Each side of a small tracked machine needs a beam that holds three ground wheels inside the track, and one piece must serve both sides, 1,200 a year. Take x outward from the track's centre line, y rearward from the middle wheel and z from the ground. The frame's wall is at x −86, free for welding over y ±235. The wheels are 22 mm wide: two of radius 78 at y −312 and 300, z 105, and one of radius 65 at y 0, z 92. Their axles take M12 bolts, and the end ones must slide at least 25 mm outward to tension the track. With spacers, each wheel set is 85.2 mm wide. A separate 4 mm inner wall has three 30 mm tabs at x −45, y −280, 0 and 280. The track's guide horns pass overhead, at z 159 above y −325 and higher behind it, and its edge is at x 63. A kerb can push an axle sideways with 700 N, in mud and water.

The horns leave little height, so the beam's top lies at z 153 and the wheels stand up through it. Their slots are 36 mm wide, which gives a 22 mm wheel 7 mm on each side for mud.

I cut the piece from 4 mm S235 and fold it once. The top forms a shelf that reaches the frame's wall at x −86, and the outer wall hangs down 88 mm. Inside it there is 86 mm up to the separate inner wall, so an 85.2 mm wheel set slides in and the axle bolts draw the walls up.

The end axles run in slots 95 × 14 mm, and the middle one has a plain 13 mm hole. The slots cover both y −312 and y 300 when mirrored, so the beam is symmetrical end to end and fits either side.

Three slots of 30.3 × 4.3 mm locate the inner wall's tabs, so that the axle holes line up for welding.

CAD program (CadQuery, mm):

```python
"""Track beam. x = 0 on the track's centre line. Both ends are alike, so it serves either side."""

import cadquery as cq

SIDES = (1, -1)  # the beam's two ends, rear and front
CLEAR = {3: 3.4, 4: 4.5, 5: 5.5, 6: 6.6, 8: 9, 10: 11, 12: 13}  # clearance holes
SHEET_EDGE = 0.35  # cut edges of pieces too large for the tumbler are brushed back so far, in the flat
HALF = 300
SILL_END = -235
TRACK_X = 386
AXLE_Z = 105
ROLLER_Z = 92
BEAM_T, BEAM_BEND, BEAM_GAP, BEAM_TOP, BEAM_END_R, BEAM_RUN = 4, 4, 86, 153, 40, 325
BEAM_OUT = BEAM_GAP / 2 + BEAM_T
WHEEL_SLOT, ROLLER_SLOT, IDLER_SLOT = 36, 140, 200
CHEEK_TABS, CHEEK_TAB, TAB_PLAY = (-280, 0, 280), 30, 0.3  # locate the cheek in the beam; welded over and dressed flush
AXLE_SLOT, AXLE_SLOT_W = (255, 350), 14

root, fold, edge = HALF - TRACK_X, BEAM_OUT - BEAM_T - BEAM_BEND, -BEAM_OUT - 5
fold_z = BEAM_TOP - BEAM_T - BEAM_BEND  # where the bend runs out into the wall
lip_z = AXLE_Z + BEAM_END_R - 1  # lower edge of the folded sheet

wall = (
    cq.Workplane("YZ", origin=(BEAM_GAP / 2, 0, 0))
    .pushPoints([(0, AXLE_Z)])
    .slot2D(2 * BEAM_RUN + 2 * BEAM_END_R, 2 * BEAM_END_R)
    .pushPoints([(s * sum(AXLE_SLOT) / 2, AXLE_Z) for s in SIDES])
    .slot2D(AXLE_SLOT[1] - AXLE_SLOT[0], AXLE_SLOT_W)
    .pushPoints([(0, ROLLER_Z)])
    .circle(CLEAR[12] / 2)
    .extrude(BEAM_T)
    .faces("|X")
    .edges()
    .chamfer(SHEET_EDGE)
)

half = [
    (fold, BEAM_RUN),
    (WHEEL_SLOT / 2, BEAM_RUN),
    (WHEEL_SLOT / 2, IDLER_SLOT),
    (-WHEEL_SLOT / 2, IDLER_SLOT),
    (-WHEEL_SLOT / 2, BEAM_RUN),
    (edge, BEAM_RUN),
    (edge, -SILL_END + 10),
    (root, -SILL_END),
]
top = (
    cq.Workplane("XY", origin=(0, 0, BEAM_TOP - BEAM_T))
    .polyline(half + [(x, -y) for x, y in reversed(half)])
    .close()
    .extrude(BEAM_T)
)
# corner radii of the outline, by their distance from the middle
for y, radius in ((BEAM_RUN, 3), (IDLER_SLOT, 15), (-SILL_END + 10, 8)):
    top = (
        top.edges("|Z")
        .filter(lambda e: abs(abs(e.Center().y) - y) < 0.01 and e.Center().x < fold - 1)
        .fillet(radius)
    )
top = (
    top.faces(">Z")
    .workplane(origin=(0, 0, BEAM_TOP))
    .slot2D(ROLLER_SLOT, WHEEL_SLOT, 90)
    .pushPoints([(BEAM_T / 2 - BEAM_OUT, y) for y in CHEEK_TABS])
    .rect(BEAM_T + TAB_PLAY, CHEEK_TAB + TAB_PLAY)
    .cutThruAll()
)

bend = (
    cq.Workplane("XZ")
    .moveTo(BEAM_OUT, lip_z)
    .lineTo(BEAM_OUT, fold_z)
    .tangentArcPoint((fold, BEAM_TOP), relative=False)
    .lineTo(fold - 1, BEAM_TOP)
    .lineTo(fold - 1, BEAM_TOP - BEAM_T)
    .lineTo(fold, BEAM_TOP - BEAM_T)
    .tangentArcPoint((BEAM_OUT - BEAM_T, fold_z), relative=False)
    .lineTo(BEAM_OUT - BEAM_T, lip_z)
    .close()
    .extrude(BEAM_RUN, both=True)
)


def is_rim(e):
    """True where a face of the folded sheet meets the cut: not across the thickness, nor along the bend."""
    across = abs(e.Length() - BEAM_T) < 0.01
    along_bend = abs(e.Length() - 2 * BEAM_RUN) < 0.01 and e.Center().z > lip_z + 0.5
    return not across and not along_bend


beam = top.union(bend).edges().filter(is_rim).chamfer(SHEET_EDGE)

result = beam.union(wall)
```
